A 30 kg robot mower rocks ±4° on this beam between its driven, steered front wheels. Zero is on the ground below its middle, y rearward. A lengthwise pin, loose vertically, runs at z 167 in two bushes, 14 outside, at y −60.5 and 38.5; hull pads stand 0.25 beyond those faces, up to z 108.

Kingpins stand at x ±190, each in a 35 x 10 bearing at z 147 to 157 over a 35 x 7 seal. A bridge at z 171 rests at x ±217, y 0 and x ±133, y ±16, above a gear of 30 radius that needs a stop at 50° toe-out. Covers, x 119 to 228, y −42 to 34, seal at z 180 and screw at (161, 24), (150, −28.8), z 196. Springs push at x ±60, z 176.4; buffers at (±76, 20), z 150. Two 6 x 3 magnets sit behind, x ±16, z 163. Each wheel, at x ±273, pulls 176 N at the ground. 12,000 yearly, outdoors.

Two gear cases, a pivot and a beam in one piece suit a die casting in A380, coated, with 3.6 mm walls. Bearing seats, pads, magnet pockets and the pivot's bore are machined.

The wheels' pull acts 167 mm below the pin, and the loose pin can't hold that couple. So a hollow keel reaches down to z 101 and runs between the hull's pads. At peak one of them presses on it with 2 x 176 x 167/62 = 950 N.

Between the cases the beam is a channel, open downward and 25 mm deep. With half the mower's weight, 145 N, on one wheel, the keel's side sees 38 N m and about 32 MPa. A wheel's pull also twists it, by up to 29 N m; that is to be tested.

Each case is open at the top, with three posts for the bridge, two towers for the cover's screws and a rib that stops the gear at 50°. Lower bearing and seal share one bore from below. Ribs meet the buffers, and pegs centre the springs.

The model, in build123d:

```python
"""Front axle. A gear case at each end, open to the top; between them a channel and a hollow keel, open to the ground. Its rear pad carries the lift sensors' magnets."""

import math
from build123d import *

WALL, SHELL, RIB = 3.3, 2.6, 2  # walls of chassis pieces, of covers, of ribs
FINE_DRAFT = 0.6
CLEAR = 4.6
WELL = 10.4
LEAD_IN = 0.6  # at the mouths of seats
SIDES = (1, -1)
PIVOT_Z = 167
LIFT_MAGNET = (16, 163)
AXLE_SPRING = (60, 0)
BUFFER = (76, 20)
B6003 = (17, 35, 10)
KINGPIN_X = 190
BEAM_LOW, BEAM_TOP, BEAM_WALL = 155, 180, 3.6
BEAM_PLAN = [(108, -58, 10), (171, -47, 4), (176, -39.6, 3), (229, -35, 20), (229, 35, 20)]
BOX_PLAN = [(119, -42, 6), (228, -33, 19), (228, 34, 19), (119, 34, 6)]
BOX_SCREWS = [(161, 24), (150, -28.8)]
BOX_SEAT = 196
PIVOT_FACES = (-60.5, 38.5)
PIVOT_PAD = (14, 24)
KEEL_Z = 101
BUSH = (12, 14, 20, 1, 6.5)  # bore, outside, flange, flange's thickness, length
KINGPIN_Z = dict(foot=120, knuckle=136, bearing=147, gear=157, upper=171, clip=179, top=188)
KINGPIN_BOSS_Z = 138.5
GEAR_Z = (161, 170.5)
TOE_OUT_STOP = (37, 24, 28)  # a rib from the bridge's outer post: the angle that it spans, its inner and outer radius
BRIDGE_POSTS = [(27, 0), (-57, 16), (-57, -16)]
MAGNET = (6, 3)


def both(half):
    """A closed outline from its left half."""
    return [*half, *[(-p[0], *p[1:]) for p in half[::-1]]]


def pairs(spots):
    return [(s * p[0], *p[1:]) for p in spots for s in SIDES]


def polar(radius, count, start=0):
    return [(radius * math.cos(a), radius * math.sin(a)) for a in (math.radians(start + k * 360 / count) for k in range(count))]


def oblong(x0, x1, y0, y1, r=0):
    return [(x0, y0, r), (x1, y0, r), (x1, y1, r), (x0, y1, r)]


def lean(height, draft):
    return abs(height) * math.tan(math.radians(draft))


def inset(points, d):
    """Corners (x, y, radius) of an outline that is drawn in by d."""
    at = [Vector(p[0], p[1]) for p in points]
    way = math.copysign(1, sum(a.cross(b).Z for a, b in zip(at, at[1:] + at[:1])))
    out = []
    for k, p in enumerate(at):
        a, b = (p - at[k - 1]).normalized(), (at[(k + 1) % len(at)] - p).normalized()
        q = p + Vector(-a.Y - b.Y, a.X + b.X) * (way * d / (1 + a.dot(b)))
        r = points[k][2] if len(points[k]) > 2 else 0
        out.append((q.X, q.Y, r and max(r - d * math.copysign(1, way * a.cross(b).Z), 0.4)))
    return out


def ring(points):
    """The edges of a closed line through corners (x, y, z, radius)."""
    at, corners, edges = [Vector(*p[:3]) for p in points], [], []
    for k, p in enumerate(at):
        r = points[k][3] if len(points[k]) > 3 else 0
        a, b = (at[k - 1] - p).normalized(), (at[(k + 1) % len(at)] - p).normalized()
        half = math.radians(a.get_angle(b)) / 2
        corners.append((p + a * (r / math.tan(half)), p + (a + b).normalized() * (r / math.sin(half) - r), p + b * (r / math.tan(half))) if r else (p,))
    for corner, following in zip(corners, corners[1:] + corners[:1]):
        edges += [Edge.make_three_point_arc(*corner)] if len(corner) > 1 else []
        edges.append(Edge.make_line(corner[-1], following[0]))
    return edges


def span(a, b):
    """The flat, conical or ruled face between two edges."""
    p, q, r, s = a @ 0, a @ 1, b @ 1, b @ 0
    if a.geom_type == GeomType.LINE and abs((q - p).cross(s - p).normalized().dot(r - p)) < 1e-7:
        return Face(Wire.make_polygon([p, q, r, s]))
    if a.geom_type == GeomType.CIRCLE and (b.arc_center - a.arc_center).cross(a.normal()).length < 1e-7 and ((a % 0) - (b % 0)).length < 1e-7:
        return Face.revolve(Edge.make_line(p, s), math.degrees(a.length / a.radius), Axis(a.arc_center, (p - a.arc_center).cross(a % 0)))
    return Face.make_surface_from_curves(a, b)


def skin(rings):
    """A ruled loft through rings of corners."""
    rings = [ring(r) for r in rings]
    return Solid(Shell([Face(Wire(rings[0])), Face(Wire(rings[-1])), *(span(a, b) for one, other in zip(rings, rings[1:]) for a, b in zip(one, other))]))


def level(points, z, d=0):
    return [(x, y, z, r) for x, y, r in inset(points, d)]


def prism(points, z0, z1, draft=0, d=0, at=Plane.XY):
    """An outline, drawn in by d, extruded from z0 to z1; it narrows by the draft on its way."""
    return at.location * skin([level(points, z0, d), level(points, z1, d + lean(z1 - z0, draft))])


def peg(x, y, tip, root, d, draft=FINE_DRAFT, at=Plane.XY):
    """A round of diameter d at its tip, which grows by the draft toward its root."""
    base = Plane((x, y, tip), z_dir=(0, 0, root - tip))
    return at.location * (Solid.make_cone(d / 2, d / 2 + lean(root - tip, draft), abs(root - tip), base) if draft else Solid.make_cylinder(d / 2, abs(root - tip), base))


def hole(x, y, z0, z1, d, at=Plane.XY):
    return peg(x, y, z0, z1, d, 0, at)


def tower(x, y, top, foot, bore=WELL):
    """A hollow post whose top carries a screw's head inside it: its outside, and its counterbore with the clearance hole."""
    return peg(x, y, top, foot, bore + 2 * RIB + 0.4), peg(x, y, top - WALL, foot - 1, bore) + hole(x, y, top - WALL, top + 1, CLEAR)


def web(x0, y0, x1, y1, foot, top, t=2.6):
    """An upright rib between two points."""
    return prism(oblong(0, math.hypot(x1 - x0, y1 - y0), -t / 2, t / 2), foot, top, 0.5, at=Plane((x0, y0, 0), x_dir=(x1 - x0, y1 - y0, 0), z_dir=(0, 0, 1)))


def turned(profile):
    """A solid of revolution about z through (radius, z)."""
    return Solid.revolve(Face(Wire.make_polygon([(r, 0, z) for r, z in profile])), 360, Axis.Z)


def across(points, y0, y1, draft=0, d=0):
    """An outline in (x, z), extruded from y0 to y1."""
    return prism(points, -y0, -y1, draft, d, Plane.XZ)


def along_y(x, z, y0, y1, d, draft=0):
    return peg(x, z, -y0, -y1, d, draft, Plane.XZ)


def seat_r(bearing):
    """The radius of its seat, K7."""
    return bearing[1] / 2 - 0.005


def kingpin_bore():
    """The seat of the seal and the lower bearing, from its mouth up, as (radius, z)."""
    r, top = seat_r(B6003), KINGPIN_Z["gear"]
    return [(r + LEAD_IN, KINGPIN_BOSS_Z), (r, KINGPIN_BOSS_Z + LEAD_IN), (r, top), (r - 3, top), (r - 3, top + 2.5)]


def pivot_pad(half, low, y0, y1):
    return across(both([(half - lean(BEAM_TOP - low, FINE_DRAFT), low), (half, BEAM_TOP)]), y0, y1)


def toe_out_stop():
    """In the left gear case. It stops the sector before the tyre reaches the tub."""
    angle, inner, outer = TOE_OUT_STOP
    plan = [(inner, 0), (outer, 0), *((*polar(r, 1, -angle)[0], 0.8) for r in (outer, inner))]
    return Pos(KINGPIN_X, 0) * prism(plan, GEAR_Z[1] - 0.5, BEAM_LOW + BEAM_WALL - 1, -2)


bored = True

floor, t, (front, rear), (keel, pad) = BEAM_LOW + BEAM_WALL, BEAM_WALL, PIVOT_FACES, PIVOT_PAD
on_both = lambda shapes: [s for shape in shapes for s in (shape, shape.mirror(Plane.YZ))]
towers = [tower(x, y, BOX_SEAT, BEAM_LOW, 9) for x, y in BOX_SCREWS]
posts = [(KINGPIN_X + x, y) for x, y in BRIDGE_POSTS]
channel = [oblong(x0, x1, -58 + t, 35 - t, 3) for x0, x1 in ((-38, 38), (41, BUFFER[0] - 1.5), (-BUFFER[0] + 1.5, -41))] + [[(s * x, y, 3) for x, y in ((BUFFER[0] + 1.5, -58 + t), (108, -58 + t), (118.5, -52.5), (118.5, 35 - t), (BUFFER[0] + 1.5, 35 - t))] for s in SIDES]
with BuildPart() as axle:
    add(skin([level(both(BEAM_PLAN), BEAM_LOW, 0.5), level(both(BEAM_PLAN), BEAM_TOP)]))
    add(on_both([prism(BOX_PLAN, BEAM_TOP + 1, floor, 1.5, SHELL)]), mode=Mode.SUBTRACT)
    add([prism(pocket, BEAM_LOW - 1, BEAM_TOP - t, 1.5) for pocket in channel] + on_both([prism([(121.5, -52, 1.5), (168.5, -44, 1.2), (171, -38.8, 1.2), (121.5, -42.6, 1.5)], BEAM_LOW - 1, BEAM_TOP - t, 1)]), mode=Mode.SUBTRACT)
    add([pivot_pad(keel, KEEL_Z, front, rear), pivot_pad(pad, BEAM_LOW, rear - BUSH[4], rear)])
    add(prism(oblong(t - keel, keel - t, front + 5.7, rear - 5.7, 2), KEEL_Z - 1, BEAM_TOP - t, FINE_DRAFT), mode=Mode.SUBTRACT)
    add([peg(x, y, BEAM_TOP - t - 5, BEAM_TOP - 1, 17, 3) - peg(x, y, BEAM_TOP - t, BEAM_TOP - t - 6, 12, 3) for x, y in pairs([AXLE_SPRING])])
    add(on_both([peg(KINGPIN_X, 0, KINGPIN_BOSS_Z, floor, 41.5, 1.5), peg(KINGPIN_X, 0, KINGPIN_Z["gear"] + 2.5, floor - 1, 39, 3), *(outer for outer, _ in towers), *(web(x, y, x + a, y + b, floor - 1, BEAM_TOP - 0.5, 8) for (x, y), (a, b) in zip(BOX_SCREWS, ((0, 8.4), (0, -8.8)))),
                 *(peg(x, y, KINGPIN_Z["upper"], floor - 1, 9, 1.5) for x, y in posts), toe_out_stop()]))
    add(on_both([Pos(KINGPIN_X, 0) * turned([(0, KINGPIN_BOSS_Z), *kingpin_bore(), (0, kingpin_bore()[-1][1])]), *(bore for _, bore in towers), *(peg(x, y, BEAM_LOW, BEAM_TOP, 4.5, 1.5) for x, y in posts)]), mode=Mode.SUBTRACT)
    if bored:
        add([along_y(0, PIVOT_Z, front, rear, BUSH[1]), *(along_y(0, PIVOT_Z, face - s * LEAD_IN, face, BUSH[1], 45) for face, s in zip(PIVOT_FACES, (-1, 1)))], mode=Mode.SUBTRACT)
        add([along_y(x, z, rear - MAGNET[1], rear, MAGNET[0] + 0.1) for x, z in pairs([LIFT_MAGNET])], mode=Mode.SUBTRACT)

result = axle.part
```
